A 1,134 kg towed sea sled stands on two runners that bolt under its frame, and this piece is the top member of one runner; two are needed a year. It lies against the frame's lower rail, a 1,905 mm long aluminium angle with a 50 mm flat leg and three 13 mm holes for M12 bolts at −425, +25 and +475 mm from the middle, 26.5 mm in from the rail's outer edge. On the bolt line, four upright 40 mm aluminium rods are welded under it at −650, −200, +250 and +700 mm, as are the upturned ends of the 40 mm runner at ±925 mm; each upright brings up to 2.8 kN when the sled is set down in a swell, and everything works in sea water.

The piece has to join rods by welding and a rail by bolts, and pass the load straight up. A flat bar of 6061-T6, 50 × 10 mm, does both: it welds to the aluminium rods, and its full length rests on the rail, so the uprights press on it without bending it across a gap.

The 50 mm width leaves 5 mm on each side of a 40 mm rod for the weld fillet. The length is 1,905 mm, like the rail's. Its ends are then at 952.5 mm, 7.5 mm past the outside of the runner's upturned rod, which leaves room for a weld there too.

Three 13 mm holes on the centre line match the rail. Each lies midway between two uprights, 225 mm from either axis, so a spanner reaches the nut. The bar is sawn and drilled in a jig, and painted with the finished runner.

The model, in CadQuery:

```python
"""Skid strip."""

import cadquery as cq

BOX_L = 1905
FLAT_W, FLAT_T = 50, 10
SKID_BOLT_XS = (-425, 25, 475)
CLEARANCE = {2: 2.4, 3: 3.4, 4: 4.5, 5: 5.5, 6: 6.6, 8: 9, 10: 11, 12: 13, 16: 17.5}

result = (
    cq.Workplane("XY")
    .box(BOX_L, FLAT_W, FLAT_T)
    .pushPoints([(x, 0) for x in SKID_BOLT_XS])
    .circle(CLEARANCE[12] / 2)
    .cutThruAll()
)
```
